Between the side bar and the front bar of a robot's bumper there is a slanting piece, one at each corner. It backs a switching foam about 48 mm deep, and at 0.1 m/s, the speed allowed near obstacles, the 1,250 kg machine stops within that depth, so the piece must stay straight under the squeezed foam but isn't a crash beam.

Both neighbouring bars are 60 mm high and 20 mm deep, hollow, with 3 mm walls. On the outer face, the corner with the side bar is the datum, and the corner with the front bar is 242.5 mm away. The direction turns by 40.65 degrees at the datum and by 49.35 degrees at the far end.

An ultrasonic sensor is stuck on the foam 69 mm from the datum. Its 3 mm lead comes straight inward and has to travel on, protected, into the side bar. Yearly need: 200, left and right together.

The lead has to run on into a hollow bar, so this piece is hollow too: rectangular tube 60 × 20 × 3 mm in S235, the same section as its neighbours. The faces then meet flush for the foam, and the walls meet for welding.

Each end is sawn at half its turn, 20.3 and 24.7 degrees, so both tubes at a joint show the same cut face. The outer face is 242.5 mm long and the middle line 234 mm.

One 9 mm hole goes through the outer wall only, 69 mm from the datum corner. It passes the 3 mm lead with room to thread it, and the inner wall stays whole. The section is symmetrical top to bottom, so turning the piece over makes the opposite corner and one saw set-up covers both.

The model, in FreeCAD:

```python
"""Bumper corner. It runs along z with its outer face toward +x; the datum corner with the side bar is at x = 10, z = 0, and y = 0 is mid-height."""

import FreeCAD as App
import Part
from FreeCAD import Vector
from math import atan2, degrees, hypot, radians, tan

BUMPER_H = 60
BUMPER_W = 20
BUMPER_WALL = 3
BUMPER_X, BUMPER_Y, BUMPER_SIDE_X, BUMPER_HALF = 1055, 458, 871, 300  # outline of the switching foam
BUMPER_TURN = degrees(atan2(BUMPER_Y - BUMPER_HALF, BUMPER_X - BUMPER_SIDE_X))
BUMPER_CUT = hypot(BUMPER_Y - BUMPER_HALF, BUMPER_X - BUMPER_SIDE_X)
BUMPER_SENSOR = 69
BUMPER_LAPS = [BUMPER_W / 2 * tan(radians(a)) for a in (BUMPER_TURN / 2, 45 - BUMPER_TURN / 2)]
TUBE = 40
TUBE_WALL = 4
TUBE_R = 6


def rounded_bar(z0, z1, w, h, r):
    """A solid bar along z, centred on the axis, with its long edges rounded."""
    block = Part.makeBox(w, h, z1 - z0, Vector(-w / 2, -h / 2, z0))
    return block.makeFillet(r, [e for e in block.Edges if e.BoundBox.ZLength > 1])


def tube(z0, z1, w=TUBE, h=TUBE, wall=TUBE_WALL, r=TUBE_R, mitres=(0, 0)):
    """A length of hollow section along z; a mitre moves its end by the tangent times x."""
    outer = rounded_bar(z0 - w, z1 + w, w, h, r)
    inner = rounded_bar(z0 - w, z1 + w, w - 2 * wall, h - 2 * wall, r - wall)
    low, high = [w * tan(radians(mitre)) for mitre in mitres]
    side = Part.makePolygon([
        Vector(-w, -h, z0 - low),
        Vector(w, -h, z0 + low),
        Vector(w, -h, z1 + high),
        Vector(-w, -h, z1 - high),
        Vector(-w, -h, z0 - low),
    ])
    length = Part.Face(side).extrude(Vector(0, 2 * h, 0))
    return outer.cut(inner).common(length)


def wall_holes(stations, diameter, half=TUBE / 2, deep=TUBE_WALL + 1):
    """Cutters for holes in the +x wall of a tube."""
    return [Part.makeCylinder(diameter / 2, deep, Vector(half, 0, z), Vector(-1, 0, 0)) for z in stations]


z0 = BUMPER_LAPS[0]
z1 = BUMPER_CUT - BUMPER_LAPS[1]
mitres = (-BUMPER_TURN / 2, 45 - BUMPER_TURN / 2)
sensor = [BUMPER_SENSOR]

bar = tube(z0, z1, BUMPER_W, BUMPER_H, BUMPER_WALL, 4, mitres)
for hole in wall_holes(sensor, 9, BUMPER_W / 2):
    bar = bar.cut(hole)

result = bar
Part.show(result)
```
